- The level plate at the top of a clamp jaw. It joins the upright jaw, by way of two gussets, to whatever carries it.
- Datum: the middle of the jaw's width, and the gripping face.
- On sliding jaws: two guide carriages centred at ±72 mm across and 45 mm in front of the face, each with four M6 threads on 35 × 50 mm.
- On fixed jaws: two beams at the same places, each with four M6 threads on 24 × 72 mm.
- Gussets below, 10 mm thick, at ±72 mm, threaded M5 at 24 and 56 mm from the face. Nothing may stand above the top.
- The jaw is 196 mm wide.
- Load: up to 230 N m of tilt through each gusset.
- 1,600 a year, half for each kind of jaw.

Sliding and fixed jaws need different screw patterns at the same two places. The patterns don't collide, so each head gets both, and one plate serves all jaws. It is sawn from 6061-T6 bar to 196 × 90 × 12 mm, as wide as the jaw, then drilled on the mill and painted.

The gusset screws come from above, where carriage or beam lies flat on the plate. Their heads therefore sink 5.5 mm into it, which leaves 6.5 mm beneath them; this sets the 12 mm of thickness. Under tilt a gusset pivots at the gripping face and pulls hardest on its far screw: 230,000 × 56 / (24² + 56²) = 3.5 kN, within what a tightened M5 of class 8.8 holds.

The model, in CadQuery:

```python
"""Jaw head."""

import cadquery as cq

CLEAR = {3: 3.4, 4: 4.5, 5: 5.5, 6: 6.6, 8: 9, 10: 11, 12: 13.5, 16: 17.5, 24: 28}
BEAM_X = 72
CARRIAGE_HOLES = (35, 50)
JAW_W = 196
JAW_T = 12
HEAD_L = 90
GUSSET_SCREWS = (24, 56)
SIDES = (1, -1)

CARRIAGE_SCREWS = [(s * CARRIAGE_HOLES[0] / 2, t * CARRIAGE_HOLES[1] / 2) for s in SIDES for t in SIDES]
FIXED_HEAD_SCREWS = [(s * 12, t * 36) for s in SIDES for t in SIDES]

result = (
    cq.Workplane("XY", origin=(0, 0, -JAW_T))
    .box(JAW_W, HEAD_L, JAW_T, centered=(True, False, False))
    .faces(">Z")
    .workplane(origin=(0, 0, 0))
    # carriage screws and beam screws
    .pushPoints([(s * BEAM_X + x, HEAD_L / 2 + y) for s in SIDES for x, y in CARRIAGE_SCREWS + FIXED_HEAD_SCREWS])
    .hole(CLEAR[6])
    # gusset screws, with the screw heads sunk just under the face
    .pushPoints([(s * BEAM_X, y) for s in SIDES for y in GUSSET_SCREWS])
    .cboreHole(CLEAR[5], 2 * 5, 5 + 0.5)
)
```
